Two angular-contact bearings, 20 x 42 x 12 mm, sit back to back in one 42 mm bore and guide a robot's turning nozzle. This piece keeps their outer rings 58 mm apart, face to face. The inner rings have a sleeve of their own, 26 mm outside and 0.01 mm shorter, and that difference sets the preload. Each bearing's shield reaches out to 36.5 mm diameter and must not be touched. A screwed cap presses the outer stack together with about 4 kN. The yearly number is 300.

The preload hangs on 0.01 mm, so what counts here is length and parallel faces. I turn the ring from C45 tube, grind its faces together with those of the inner sleeve, then take 0.01 mm more off the sleeve; the pair stays together. Turning alone would not hold the difference.

The outside is 41.85 mm, so it slides into the bore and leaves the centring to the bearings. The 37 mm bore keeps the ring clear of the shields and 5.5 mm from the inner sleeve.

That leaves a wall of 2.4 mm and a section of 300 mm2. Under 4 kN the spacer shortens by 4,000 x 58 / (300 x 210,000) = 0.004 mm, more than a third of the preload gap. So it is steel, as aluminium would give three times as much, and the cap's screws need a set torque.

The part in FreeCAD (millimetres):

```python
"""Bearing spacer. Between the outer rings; its faces are ground."""

import FreeCAD as App
import Part
from FreeCAD import Vector

R_BEARING = (20, 42, 12)
R_BEARING_SPAN = 70
R_BEARING_LIP = 37
BEARING_SPACER = (R_BEARING[1] - 0.15, R_BEARING_LIP, R_BEARING_SPAN - R_BEARING[2])  # outside, bore, length


def make_spacer(outside, bore, length):
    spacer = Part.makeCylinder(outside / 2, length)
    return spacer.cut(Part.makeCylinder(bore / 2, length))


result = make_spacer(*BEARING_SPACER)
Part.show(result)
```
